Drops of molten aluminium fall from a robot's ladle on to the outer side of a machine head. We want them thrown clear.

Take the head's top edge on that side as datum. The head has a flat upright face below the edge, and in its top are two M8 threads, 120 mm apart and 12.5 mm in from the face. A plate 20 mm thick also lies on the head; its edge is 32 mm in from the face. Metal should leave the part at least 100 mm out from the face and some 250 mm below the top. Nothing may stand out more than 160 mm, or it comes too near the deck's edge. The part comes off for cleaning. It carries only itself and what lands on it. Ten a year.

Molten drops would warp thin sheet, so this is 5 mm S235, laser-cut and folded from one piece 230 mm long, about 3 kg.

A level tab lies on the head and takes the two screws in 9 mm holes. It runs 12 mm past the face before it turns, so the bend's radius clears the edge and the tab sits flat. From there the sheet falls at 61°, then at 74° after a second, slight fold. Metal runs off both slopes. The lower edge hangs 270 mm below the top and 128 mm out from the face; with its thickness the cover reaches 133 mm.

Its 5 mm keep it stiff without ribs, which would catch metal: its own weight stresses the upper bend to about 2 N/mm². The two bends stiffen it only along its length.

The slopes have no handhold. Through a slot of 70 x 36 mm near the lower edge, slow metal would drop behind the sheet about 200 mm below the top, and so 50 mm too high. At 3 kg the cover can be lifted off by its ends.

CAD program (FreeCAD, mm):

```python
"""Sloping cover. z points up and -y outward; the head's top edge, the datum, lies at z = 920 and y = -260."""

import math
import FreeCAD as App
import Part
from FreeCAD import Vector

HALF_W, WALL = 260, 25
HEAD_TOP = 920
COVER_SPAN, COVER_T, COVER_BOLT_X = (690, 920), 5, (730, 850)
COVER_LINE = ((-232, HEAD_TOP), (-272, HEAD_TOP), (-352, 775), (-388, 650))
CLEAR = {3: 3.2, 4: 4.5, 5: 5.5, 6: 6.6, 8: 9, 10: 11, 12: 13.5, 16: 17.5, 20: 22, 24: 25}
DOWN = Vector(0, 0, -1)


def outline(corners):
    """A polygon of (point, radius) pairs; a radius above 0 rounds that corner."""
    bends = []
    for k, (p, radius) in enumerate(corners):
        if not radius:
            bends.append((p,))
            continue
        a = (corners[k - 1][0] - p).normalize()
        b = (corners[(k + 1) % len(corners)][0] - p).normalize()
        half = a.getAngle(b) / 2
        reach = radius / math.tan(half)
        middle = p + (a + b).normalize() * (radius / math.sin(half) - radius)
        bends.append((p + a * reach, middle, p + b * reach))
    edges = []
    for bend, following in zip(bends, bends[1:] + bends[:1]):
        if len(bend) == 3:
            edges.append(Part.Arc(*bend).toShape())
        edges.append(Part.LineSegment(bend[-1], following[0]).toShape())
    return Part.Face(Part.Wire(edges))


def beside(points, gap):
    """The line that runs to the left of the points."""
    ways = [(b - a).normalize() for a, b in zip(points, points[1:])]
    lefts = [Vector(0, -w.z, w.y) for w in (ways[0], *ways, ways[-1])]
    return [p + (a + b) * (gap / (1 + a.dot(b))) for p, a, b in zip(points, lefts, lefts[1:])]


def bent(points, radius):
    """The points with that radius at each bend."""
    return [(p, radius if 0 < k < len(points) - 1 else 0) for k, p in enumerate(points)]


def strip(points, t, r):
    """The section of a sheet that lies to the left of the points and is folded to the right."""
    return outline(bent(points, r) + bent(beside(points, t)[::-1], r + t))


def make_sloping_cover():  # its slopes have no opening, so that no metal drops behind them
    line = [Vector(-COVER_SPAN[1], y, z) for y, z in COVER_LINE[::-1]]
    cover = strip(line, COVER_T, COVER_T + 1).extrude(Vector(COVER_SPAN[1] - COVER_SPAN[0], 0, 0))
    for x in COVER_BOLT_X:
        mouth = Vector(-x, WALL / 2 - HALF_W, HEAD_TOP + COVER_T)
        cover = cover.cut(Part.makeCylinder(CLEAR[8] / 2, COVER_T, mouth, DOWN))
    return cover


result = make_sloping_cover()
Part.show(result)
```
